Under a 90 kg indoor robot, every small axle is held between a pair of these brackets. One design has to serve all three uses, 1,600 pieces a year. Heights are above the 6 mm chassis plate on which it stands.

- Castor wheels: axle 32 mm up. End rollers and swing arm pivots: axle 17 mm up.
- The pin is 10 mm in diameter. All hubs are 40 mm wide and need about 1 mm of play.
- The plate has two M5 threads for each bracket, 20 mm apart along the wheel's direction and 19 mm outside the bracket's inner face.
- Between the brackets the plate is cut away for the wheel, 42 mm wide.
- Worst load: the whole robot, 883 N, tips onto one roller, so 441 N on each bracket.
- A wheel must come off with a hex key.

At 1,600 a year this is the most repeated steel part, so it is one laser-cut blank of 4 mm S235 with one bend, tumbled and zinc-plated.

- Both axle heights are in every piece: 10 mm reamed holes at 17 and 32 mm. That leaves 5 mm of steel between them and saves a second part.
- The worst load presses only 441 / (4 × 10) = 11 MPa on the hole, but it also pulls the upright off the plate, 17 mm from the screws. That bends the foot by 7.5 N·m, or 112 MPa across its two holes. At 3 mm it would be about 206 MPa, too near the steel's 235.
- The foot turns away from the wheel and is 27 mm long. Its 5.5 mm holes stay open to a key from above, and four screws release a complete wheel with its pair.
- The upright is 36 mm wide at the foot, tapers to a rounded top and ends at 44 mm, which leaves 7 mm over the upper hole.

Mounted in pairs, the inner faces stand 41 mm apart.

The model, in CadQuery:

```python
"""Axle cheek. Its upper hole takes the pin of a castor, its lower one that of a swing arm or a roller."""

import cadquery as cq

CHASSIS_Z = 12
PLATE = 6
FLOOR = CHASSIS_Z + PLATE
CHEEK_T = 4
CHEEK_HALF = 18
CHEEK_FOOT = 27
CHEEK_SCREWS = (19, 10)
PIVOT_Z = 35
CASTOR_D = 100
CLEAR = {3: 3.4, 4: 4.5, 5: 5.5, 6: 6.6, 8: 9}

top = CASTOR_D / 2 - FLOOR + 12

# folded plate, 4 mm inside radius
plate = (
    cq.Workplane("XZ")
    .polyline([(0, 0), (CHEEK_FOOT, 0), (CHEEK_FOOT, CHEEK_T), (CHEEK_T, CHEEK_T), (CHEEK_T, top), (0, top)])
    .close()
    .extrude(CHEEK_HALF, both=True)
    .edges(cq.selectors.NearestToPointSelector((CHEEK_T, 0, CHEEK_T)))
    .fillet(4)
    .edges(cq.selectors.NearestToPointSelector((0, 0, 0)))
    .fillet(4 + CHEEK_T)
)

# tapered outline of the upright
outline = (
    cq.Workplane("YZ")
    .polyline([(-CHEEK_HALF, -1), (CHEEK_HALF, -1), (CHEEK_HALF, 16), (10, top), (-10, top), (-CHEEK_HALF, 16)])
    .close()
    .extrude(CHEEK_FOOT)
    .edges("|X and (not >Z) and (not <Z)")
    .fillet(4)
    .edges("|X and >Z")
    .fillet(9)
)

pin_holes = (
    cq.Workplane("YZ")
    .pushPoints([(0, z - FLOOR) for z in (CASTOR_D / 2, PIVOT_Z)])
    .circle(10 / 2)
    .extrude(CHEEK_T)
)
screw_holes = (
    cq.Workplane("XY")
    .pushPoints([(CHEEK_SCREWS[0], j * CHEEK_SCREWS[1]) for j in (-1, 1)])
    .circle(CLEAR[5] / 2)
    .extrude(CHEEK_T)
)

result = (
    plate.intersect(outline)
    .edges("|Z and >X")
    .fillet(4)
    .cut(pin_holes)
    .cut(screw_holes)
)
```
